This is the body of a stud-mount thyristor. It carries the chip, takes 100 W from it into a heat sink, and conducts 99 A RMS.

- Sink: M10 x 1.5, tapped 20 mm deep, counterbored 10.5 mm wide by 3 mm deep. Engage at least 12 mm of full thread. Tightened to 10 N m with a 22 mm spanner.
- Levels count upwards from the underside of a steel ring, bore 17.3 and outside 21 mm, which is soldered onto the body.
- A cap with a 17.4 mm bore, straight from +1.5 mm up, must be centred on the body.
- A round plate, 14.6 x 0.8 mm, is soldered down with its underside at +0.5 mm. On it lies a 14 mm chip.
- Liquid silicone is poured round the chip to +2.8 mm and must stay there.

We need 50,000 a year.

Heat asks for copper, and torque rules out soft copper: 10 N m gives about 6.7 kN, or 115 MPa in the thread. Age-hardened copper-chromium-zirconium holds that, and soldering, which stays below 450 °C, doesn't soften it.

At this volume the body is cold-formed, trimmed to a 22 mm hexagon and thread-rolled; only the seat is then faced. The neck stays at the rolling diameter, 8.95 mm, and its 2.3 mm length hides in the counterbore. An 18 mm stud with a 1 mm tip chamfer engages 14 mm of thread.

The hexagon is 4.7 mm thick. Above it a 17.2 mm rim centres both ring and cap, and its chamfer leads the cap on. The rim ends at +3.0 mm, 0.2 mm above the silicone. Inside it, a 14.8 mm well locates the plate. From the chip's underside up the well flares by 15°, which moves live copper away from the chip's upper edge and opens the gap for pouring.

CAD program (build123d, mm):

```python
"""Base. Levels count from its seat on the heat sink; the ring's underside, the brief's zero, is at HEX_H."""

from math import radians, tan
from build123d import *

STUD_D = 10
STUD_L = 18
NECK_D = 8.95  # the rolling blank: with its nickel, the pitch diameter stays within ISO 965 6g
NECK_L, NECK_R = 2.3, 0.4  # a tapped sink is counterbored for the plain neck
TIP_D = 8
HEX_AF, HEX_H = 22, 4.7  # ISO 272, spanner 22
CORNER_D, SEAT_D, TOP_CHAMFER = 24.6, 21.2, 0.2
RIM_D, RIM_Z, RIM_CHAMFER = 17.2, 7.7, 0.3  # centres ring and cap
WELL_D, WELL_Z, WELL_FLARE = 14.8, 5.2, 15  # takes the chip stack
ANODE_PLATE_T = 0.8
CHIP_Z = WELL_Z + ANODE_PLATE_T


def head_outline(seat_z=0):
    """Half section of the base's head, from the seat's edge to the middle of the well."""
    corner, rim, well = CORNER_D / 2, RIM_D / 2, WELL_D / 2
    return [(SEAT_D / 2 + seat_z, seat_z), (corner, corner - SEAT_D / 2), (corner, HEX_H - TOP_CHAMFER),
            (HEX_AF / 2, HEX_H), (rim, HEX_H), (rim, RIM_Z - RIM_CHAMFER), (rim - RIM_CHAMFER, RIM_Z),
            (well + (RIM_Z - CHIP_Z) * tan(radians(WELL_FLARE)), RIM_Z), (well, CHIP_Z), (well, WELL_Z), (0, WELL_Z)]


stud, neck, tip = STUD_D / 2, NECK_D / 2, TIP_D / 2
with BuildPart() as base:
    with BuildSketch(Plane.XZ) as section:
        Polygon((0, -STUD_L), (tip, -STUD_L), (stud, stud - tip - STUD_L), (stud, -NECK_L),
                (neck, -NECK_L), (neck, 0), *head_outline(), align=None)
        fillet(section.vertices().sort_by_distance((neck, 0))[0], NECK_R)
    revolve(axis=Axis.Z)
    with BuildSketch():
        RegularPolygon(HEX_AF / 2, 6, major_radius=False)
    extrude(amount=STUD_L, both=True, mode=Mode.INTERSECT)

result = base.part
```
